A spring balancer pulls on a robot's lower arm through a rod. This part joins the rod's end to a pin in the arm.

Datum: the pin's axis.
- Pin: 40 mm diameter. On it run two needle bearings, 50 mm outside and 20 mm wide, with a 40 × 50 × 4 mm seal outside each.
- The pin sits between two cast cheeks 58 mm apart, whose faces stay rough. The part floats sideways and must not touch them.
- Rod: M33 × 2, with 27 mm of thread; its shoulder stands 76 mm from the pin's axis, and its tip reaches to 44 mm. It must not unscrew.
- Away from the rod, the arm leaves 50 mm round the pin's axis.
- Pull: 12 to 26 kN, changing with every stroke.
- 1,500 a year.

Bearings and seals stack to about 50 mm, so the eye is 50 mm wide and keeps 4 mm to each cheek. That is a standard flat bar, and at 1,500 a year milling C45 in two set-ups is simpler than a forging with its die.

The head has a 42 mm radius, 8 mm inside the room allowed. Beside the 50 mm bore it leaves 34 mm of metal in all: 26,000 / (34 × 50) = 15 MPa, low enough for a load that changes with every stroke. The neck is 50 mm square, which round the thread gives 26,000 / (2,500 - 855) = 16 MPa, and joins the head with 25 mm radii.

The bore is finished with a boring head, 0.03 mm under the bearings, which are pressed in. Each end of the bore has a lead-in of 0.8 mm, as a bearing and a seal go in from each side: with a lead-in at one end only, the second bearing would start on a sharp edge 0.03 mm too small for it. The far lead-in is cut through the bore, in the same set-up.

The M33 thread is 36 mm deep, so the rod seats on its shoulder and not on the bottom of the hole. Its tap hole is 42 mm deep with a flat floor, and 9 mm remains to the bore. The floor must be milled flat: at that depth the point of a 31 mm twist drill, 118°, would reach 9.3 mm further and break into the bore. An M6 set screw from the side keeps the rod from turning.

The part in CadQuery (millimetres):

```python
"""Rod eye."""

import math
import cadquery as cq

LEAD_IN = 0.8
PITCH = {3: 0.5, 4: 0.7, 5: 0.8, 6: 1, 8: 1.25, 10: 1.5, 12: 1.75, 16: 2, 20: 2.5, 33: 2}
NEEDLE_BORE = 40
NEEDLE_TIGHT = 0.03
EYE_SEAL = (NEEDLE_BORE, 50, 4)

ROD_THREAD = 33
EYE_R = 42
EYE_WIDE = 50
EYE_NECK = 76


def tapped(plane, origin, d, depth):
    """The room of a tapped hole; a tap drill goes three pitches past its thread."""
    core, floor = d - PITCH[d], depth + math.copysign(3 * PITCH[d], depth)
    thread = cq.Workplane(plane, origin=origin).circle(d / 2).extrude(depth)
    drill = cq.Workplane(plane, origin=origin).circle(core / 2).extrude(floor)
    return thread.union(drill)


EYE_FLATS, EYE_SEAT = 50, EYE_SEAL[1] - NEEDLE_TIGHT
EYE_THREAD = tapped("YZ", (-EYE_NECK, 0, 0), ROD_THREAD, 36)
EYE_LOCK = tapped("XY", (16 - EYE_NECK, 0, EYE_WIDE / 2), 6, -11)  # a set screw keeps the rod from turning

neck = cq.Workplane("XY", origin=(-EYE_NECK, 0, 0)).box(
    EYE_NECK, EYE_FLATS, EYE_WIDE, centered=(False, True, True)
)

part = (
    cq.Workplane("XY")
    .cylinder(EYE_WIDE, EYE_R)
    .union(neck)
    .edges("|Z")
    .edges(cq.selectors.BoxSelector((-EYE_R, -EYE_R, -EYE_WIDE), (-1, EYE_R, EYE_WIDE)))
    .fillet(25)
)

# a bearing and a seal go in from each side, so both mouths have a lead-in
part = (
    part.cut(cq.Workplane("XY").cylinder(2 * EYE_WIDE, EYE_SEAT / 2))
    .faces("|Z")
    .edges("%CIRCLE")
    .edges(cq.selectors.RadiusNthSelector(0))
    .chamfer(LEAD_IN)
)

result = part.cut(EYE_THREAD).cut(EYE_LOCK)
```
